- Two plate magazines stand on this top plate, centred 84.5 mm either side of its middle. Lifts pass plates, 127.76 x 85.48 mm, through it.
- Datum: top face; (x, y) in mm from each station's centre, y toward the reader.
- Magazine: shaft 128.4 x 86.4 mm inside, play 0.3 mm. Corner guides, M3 screws: (±74.7, ±45.3), (±63.7, ±56.3).
- Keying pin, 6 mm, 11 mm proud: 40.5 toward the middle, y 51.
- Lift head: 17 mm wide, y -47.5 to 48.5. Its jaw's heel, at y 56, must strike the underside 5 mm down.
- Pushers, 3 mm on 5 mm bodies: (±69.8, 0), stopped by the underside. Sensor, 8 mm: 74.6 outward, y -24.
- Spacers, 10 mm, M4, tops 4 mm down, from the deck's middle: (0, 24), (±162, 24), (0, -52.5), (±153.5, -69).
- Load: 139 N upward, from a stalled lift.
- Spills, ethanol; 150 a year.

Magazines, lifts and pushers all meet at this plate. It is milled from 6061-T6, so windows and holes share one set-up, and anodised for wiping.

Each window is 129 x 87 mm, 0.3 mm larger per side than the shaft, which equals the magazine's play. Its edges are chamfered 0.6 mm so that a rising plate does not catch. Reliefs 5 mm across clear the corners that a round cutter would leave.

Bows widen the windows for the lift head. The rear one reaches 50.5 mm, which passes the head at 48.5 mm but leaves metal over the heel at 56 mm, so the deck opens the jaw.

The plate is 5 mm thick. That takes the sunk M4 heads above and 1 mm deep spacer seats below, which position the deck. With 139 N midway between spacers, 139 x 162/4 = 5.6 N·m acts on the 46 mm left beside a window, about 29 MPa. If the 12.5 mm strip over the heel took it alone, it would see about 108 MPa.

Pusher holes are 4 mm, so a 5 mm shoulder stops against them. The keying pins are pressed in.

CAD program (CadQuery, mm):

```python
"""Deck. The origin is on the top face, midway between the two stations' centres; z points up."""

import math

import cadquery as cq

STATION = 84.5
SHAFT_X, SHAFT_Y = 64.2, 43.2  # half the inside of the magazine's shaft, 128.4 x 86.4
WALL = 3.2
FLANGE_T = 3.8
SIDE_X, SIDE_Y = SHAFT_X + WALL, SHAFT_Y + FLANGE_T
TIE_T = 2
BACK_T = 2
PAWL_X = 7.2
PUSHER_X = 2.4
PUSHER_HOLE = 4
DECK_T = 5
DECK_X = 172.5
DECK_BACK = 63
DECK_FRONT = -90
DECK_BOW = 6.5
DECK_R = 2
DECK_BREAK = 0.4
WINDOW_FRONT, WINDOW_BACK, DECK_CHAMFER = (40, 18), (45, 7), 0.6  # half-width and rise of the bows that let the lift head pass
SPACER_SEAT = 10.1
SPACER_SUNK = 1
DOWEL_D = 6
DOWEL_TIGHT = 0.03
GUIDE_PLAY = 0.3
GUIDE_SCREWS = [(7, -4), (-4, 7)]
GUIDE_X, GUIDE_FRONT, GUIDE_BACK = SIDE_X + GUIDE_PLAY, -SIDE_Y - TIE_T - GUIDE_PLAY, SIDE_Y + BACK_T + GUIDE_PLAY


def pair(x, *rest):
    return [(-x, *rest), (x, *rest)]


STATIONS = (-STATION, STATION)
DECK_SCREWS = [*pair(153.5, -69), (0, -52.5), *pair(162, 24), (0, 24)]
DECK_HOLES = pair(165, -60)
KEY_PINS = pair(STATION - 40.5, 51)  # stand in the back wall's arch; a magazine turned round lands on them with its front tie
MAG_SENSORS = pair(STATION + SIDE_X + PAWL_X, -24)
PUSHERS = [(s + x, 0) for s in STATIONS for x, in pair(SIDE_X + PUSHER_X)]
GUIDE_HOLES = [(s + side * (GUIDE_X + dx), y + end * dy)
               for s in STATIONS for side in (-1, 1)
               for y, end in ((GUIDE_FRONT, -1), (GUIDE_BACK, 1))
               for dx, dy in GUIDE_SCREWS]
CLEAR = {2.5: 2.7, 3: 3.4, 4: 4.5, 5: 5.5}


def deck_window(station):
    half_x, half_y = SHAFT_X + GUIDE_PLAY, SHAFT_Y + GUIDE_PLAY
    (front_x, front_rise), (back_x, back_rise) = WINDOW_FRONT, WINDOW_BACK
    # corner reliefs
    relief_r, inset = 2.5, 1.5
    reach = inset + math.sqrt(relief_r**2 - inset**2)
    bulge = relief_r / math.sqrt(2) - inset
    x, y = half_x - reach, half_y - reach
    tip_x, tip_y = half_x + bulge, half_y + bulge
    return (
        cq.Workplane("XY", origin=(station, 0, 0))
        .moveTo(-front_x, -half_y)
        .threePointArc((0, -half_y - front_rise), (front_x, -half_y))
        .lineTo(x, -half_y)
        .threePointArc((tip_x, -tip_y), (half_x, -y))
        .lineTo(half_x, y)
        .threePointArc((tip_x, tip_y), (x, half_y))
        .lineTo(back_x, half_y)
        .threePointArc((0, half_y + back_rise), (-back_x, half_y))
        .lineTo(-x, half_y)
        .threePointArc((-tip_x, tip_y), (-half_x, y))
        .lineTo(-half_x, -y)
        .threePointArc((-tip_x, -tip_y), (-x, -half_y))
        .close()
        .extrude(-DECK_T)
    )


deck = (
    cq.Workplane("XY")
    .moveTo(-DECK_X, DECK_FRONT)
    .threePointArc((0, DECK_FRONT - DECK_BOW), (DECK_X, DECK_FRONT))
    .lineTo(DECK_X, DECK_BACK)
    .lineTo(-DECK_X, DECK_BACK)
    .close()
    .extrude(-DECK_T)
    .edges("|Z").fillet(DECK_R)
    .faces(">Z").edges().chamfer(DECK_CHAMFER)
    .faces("<Z").edges().chamfer(DECK_BREAK)
)

for station in STATIONS:
    deck = deck.cut(deck_window(station))

# the windows' edges, top and bottom
inside = cq.selectors.BoxSelector(
    (-DECK_X + 5, DECK_FRONT + 5, -DECK_T - 1), (DECK_X - 5, DECK_BACK - 5, 1), boundingbox=True
)
deck = deck.faces(">Z or <Z").edges(inside).chamfer(DECK_CHAMFER)

spacer_seats = (
    cq.Workplane("XY", origin=(0, 0, -DECK_T))
    .pushPoints(DECK_SCREWS)
    .circle(SPACER_SEAT / 2)
    .extrude(SPACER_SUNK)
)

deck = (
    deck
    .pushPoints(DECK_SCREWS).cskHole(CLEAR[4], 9, 90)
    .cut(spacer_seats)
    .pushPoints(DECK_HOLES).hole(CLEAR[3])
    .pushPoints(KEY_PINS).hole(DOWEL_D - DOWEL_TIGHT)
    .pushPoints(GUIDE_HOLES).hole(CLEAR[3])
    .pushPoints(PUSHERS).hole(PUSHER_HOLE)
    .pushPoints(MAG_SENSORS).hole(9)
)

result = deck
```
